- Carries a light, free-swinging pendulum: a rod at each end, a stop pin in the middle, and a magnet that an angle sensor reads.
- Datum: the shaft's middle; all distances apply to both sides.
- Ball bearings: 6 mm bore, from 52.5 to 57.5 mm, inner ring 8.2 mm across. The posts inside them have 11 mm holes.
- Rod carriers: 6 mm bore, from 57.8 to 82.4 mm, each with a 3 mm pin at 69.3 mm. They limit end float to 0.3 mm each way.
- Stop pin: 5 mm, at the middle, in one plane with the other two.
- Magnet: disc 4 x 2 mm at one end; the sensor chip is at 85.3 mm and wants about 1 mm of gap.
- Worst load: 50 N on one rod, 78 mm out, with 4.03 N m, held by 139 N on the stop pin.
- Indoors; 100 a year.

All of the 4.03 N m passes one 3 mm cross hole in a 6 mm journal. The section left has a torsion modulus of about 24 mm³, so the shear is 168 MPa and the equivalent stress 290 MPa. 6061-T6 would yield. 7075-T6 stands at about 0.6 of its yield, and like any aluminium it leaves the magnet's field alone.

Between the bearings I keep the bar's full 10 mm. The stop's 139 N in the middle of a 110 mm span then tilts the journals by 0.17°; a 6 mm shaft would tilt them by over 1.3°.

The journals are turned to 5.97 mm so that bearings and carriers slide on. The thick part tapers to 8 mm and ends 0.5 mm short of each bearing, so it stays clear at full float.

The shaft is 168.4 mm long, which leaves 1.1 mm to the chip. Both ends are turned alike, each with a magnet pocket, though one is used. The three pin holes are drilled in one set-up.

CAD program (CadQuery, mm):

```python
"""Cross shaft."""

import math
import cadquery as cq

SLIP = 0.2  # stays free between the thick part and each bearing at full float
EDGE_BREAK = 0.3
POST_Y = 58
SEAT_DEPTH = 5.5
BEARING_Y = POST_Y - SEAT_DEPTH
ROD_Y = 78
SHOULDER_PIN_D = 3
SHOULDER_PIN_Y = 69.3
SHOULDER_T = 13.6
SHOULDER_Y = ROD_Y + SHOULDER_T / 2
LIP_D = 8
END_PLAY = 0.3
CHIP_RECESS = 0.6
SHAFT_D, JOURNAL_D = 10, 5.97  # the stiff middle keeps the bearings square under a load on the stop
JOURNAL_Y, SHAFT_Y = BEARING_Y - END_PLAY - SLIP, SHOULDER_Y - CHIP_RECESS
MAGNET_H = 2
MAGNET_BORE = 4.1
STOP_PIN_D = 5


def drill_point(d):
    return d / 2 / math.tan(math.radians(59))


def shaft_line():
    """Radius and z of one half of the cross shaft, from its middle to its end."""
    return [(SHAFT_D / 2, 0), (SHAFT_D / 2, JOURNAL_Y - (SHAFT_D - LIP_D) / 2), (LIP_D / 2, JOURNAL_Y), (JOURNAL_D / 2, JOURNAL_Y),
            (JOURNAL_D / 2, SHAFT_Y - EDGE_BREAK), (JOURNAL_D / 2 - EDGE_BREAK, SHAFT_Y)]


floor = SHAFT_Y - MAGNET_H
shaft = (
    cq.Workplane("XZ")
    .polyline(shaft_line() + [(MAGNET_BORE / 2, SHAFT_Y), (MAGNET_BORE / 2, floor), (0, floor - drill_point(MAGNET_BORE)), (0, 0)])
    .close()
    .revolve(360, (0, 0, 0), (0, 1, 0))
    .mirror("XY", union=True)
)
# Holes for the rod carriers' pins and the stop pin, all in one plane
for d, z in ((SHOULDER_PIN_D, SHOULDER_PIN_Y), (STOP_PIN_D, 0), (SHOULDER_PIN_D, -SHOULDER_PIN_Y)):
    shaft = shaft.cut(cq.Workplane("XZ").center(0, z).circle(d / 2).extrude(SHAFT_D, both=True))

result = shaft
```
